In a ball nut, this piece takes 3.175 mm balls out of the track after each turn, lifts them over the shaft's crest and returns them one 5 mm lead back, at up to 3,000 rpm. It sits in a round-ended slot, 6 x 14 mm, slanted 25° from the circumference against the right-hand groove's rise and cut through the nut's wall from the 17.2 mm bore to the barrel's surface, 14 mm from the axis, which a housing encloses. Ball centres run 8.2 mm from that axis, the nut's groove passes 2.5 mm either side of the slot's centre and fits the balls closely, and the shaft's crests reach 8 mm. The balls push the piece outward, it must also stay put before the shaft is fitted, and 30,000 are needed a year.

The ball path is a curved S, awkward to machine but simple to mould in numbers like these, so the piece is injection moulded in acetal.

The path lifts a ball's centre by 1.5 mm to 9.7 mm, so its underside clears the crest by 0.11 mm. The channel's 1.7 mm radius gives the same 0.11 mm round the ball. It is open toward the shaft, where the mould's core leaves. The top ends 13 mm from the axis, which leaves a 1.6 mm roof and keeps the piece 1 mm below the barrel's surface.

Outward push is taken by two wings of the ball's own section, lying in the nut's groove beside the slot. Their span is held to 14 mm, so the piece passes along the bore and is then pressed outward.

A short straight seat, 0.02 mm larger than the slot, locates it. Beyond that the walls lean in by 5° to ease entry, and four ribs, 0.12 mm proud of the slot's walls, are crushed and stop it dropping back.

The model, in CadQuery:

```python
"""Deflector. It stands on +X, about the nut's axis. The wings bear in the nut's groove, so the balls can't push it out."""

import math
import cadquery as cq

LEAD = 5
BALL_D = 3.175  # 1/8 inch
BALL_CIRCLE = 16.4
SCREW_D = 16
BARREL_D = 28  # the nut's outside, which the slot cuts through
SLOT_W, SLOT_L, SLOT_SLANT = 6, 14, 25
DEFLECTOR_TOP_R = 13
DEFLECTOR_TIGHT, SEAT_TO, LEAD_IN = 0.02, 9, 5  # the seat ends this far from the axis; beyond it the walls lean in by so many degrees
RIB_R, RIB_PROUD, RIB_PITCH, RIB_L, RIB_LEAD = 0.4, 0.12, 4, 2.8, 1.4  # four ribs stand on the long flanks and are crushed in the slot
WING_SPAN, WING_FROM, WING_TO = 14, -15, 65  # wings lie in the idle groove, between these angles
CHANNEL_R, CHANNEL_FLARE = 1.7, 0.2
CROSS_ANGLE, CROSS_LIFT = 40, 1.5  # a ball leaves its groove this far before the deflector's middle, and rises so much
WIPER_GAP = 0.2  # between this piece and the shaft's crests; the wipers at the nut's ends keep the same
TRACK_R = BALL_CIRCLE / 2
CLEAR_R = SCREW_D / 2 + WIPER_GAP


def coil(section, through, start=0, end=360):
    """The section, swept from one angle to another along the helix that crosses +X at z = through."""
    helix = cq.Wire.makeHelix(LEAD, LEAD * (end - start) / 360, TRACK_R)
    return (
        section.sweep(cq.Workplane(obj=helix), isFrenet=True)
        .rotate((0, 0, 0), (0, 0, 1), start)
        .translate((0, 0, through + LEAD * start / 360))
    )


def track(angle):
    """A ball's centre, that many degrees from the middle of a deflector on +X: it climbs the crest and drops back one lead."""
    s = math.sin(math.pi / 2 * max(-1, min(1, angle / CROSS_ANGLE)))
    r = TRACK_R + CROSS_LIFT * (1 - s**4)
    return cq.Vector(r * math.cos(math.radians(angle)), r * math.sin(math.radians(angle)), LEAD * (angle / 360 - s / 2))


def channel():
    """The balls' way through a deflector: a round roof on flared walls, open toward the shaft and equally wide from mouth to mouth."""
    r, depth, stations = CHANNEL_R, 1.5 * CROSS_LIFT, []
    section = (
        cq.Workplane("XY")
        .moveTo(0, r)
        .threePointArc((r, 0), (0, -r))
        .lineTo(-depth, -r - CHANNEL_FLARE)
        .lineTo(-depth, r + CHANNEL_FLARE)
        .close()
        .val()
    )
    for angle in range(-WING_TO, WING_TO + 1, 5):
        ahead = (track(angle + 0.1) - track(angle - 0.1)).normalized()
        plane = cq.Plane(origin=track(angle), xDir=cq.Vector(1, 0, 0) - ahead * ahead.x, normal=ahead)
        stations.append(section.moved(plane.location))
    return cq.Solid.makeLoft(stations)


bead = cq.Workplane("XZ").center(TRACK_R, 0).circle(BALL_D / 2)
wing, way = coil(bead, LEAD / 2, WING_FROM, WING_TO), channel()

# faces away from the axis, with x along the slot
slant = math.radians(SLOT_SLANT)
seat = cq.Workplane(cq.Plane(origin=(0, 0, 0), xDir=(0, math.cos(slant), -math.sin(slant)), normal=(1, 0, 0)))

rib = (
    cq.Workplane("XZ")
    .polyline([(0, 0), (RIB_R, 0), (RIB_R, RIB_L), (RIB_R / 2, RIB_L + RIB_LEAD), (0, RIB_L + RIB_LEAD)])
    .close()
    .revolve(360, (0, 0, 0), (0, 1, 0))
    .val()
)
ribs = (
    seat.workplane(offset=TRACK_R)
    .rarray(RIB_PITCH, SLOT_W + 2 * (RIB_PROUD - RIB_R), 2, 2)
    .eachpoint(lambda loc: rib.moved(loc), useLocalCoordinates=True)
)
lead_in = (
    seat.workplane(offset=SEAT_TO)
    .slot2D(SLOT_L + DEFLECTOR_TIGHT, SLOT_W + DEFLECTOR_TIGHT)
    .extrude(BARREL_D / 2 - SEAT_TO, taper=LEAD_IN)
)
# the cylinders' seams are turned to -X, away from the deflector
top = cq.Workplane("XY").cylinder(SLOT_L, DEFLECTOR_TOP_R).rotate((0, 0, 0), (0, 0, 1), 180)
shaft = cq.Workplane("XY").cylinder(SLOT_L, CLEAR_R).rotate((0, 0, 0), (0, 0, 1), 180)

deflector = (
    seat.slot2D(SLOT_L + DEFLECTOR_TIGHT, SLOT_W + DEFLECTOR_TIGHT)
    .extrude(SEAT_TO)
    .union(lead_in)
    .union(ribs)
    .intersect(top)
    .union(wing)
    .union(wing.rotate((0, 0, 0), (1, 0, 0), 180))
    .intersect(cq.Workplane("XY").box(BARREL_D, WING_SPAN, SLOT_L))
    .cut(shaft)
    .cut(cq.Workplane(obj=way))
)

result = deflector
```
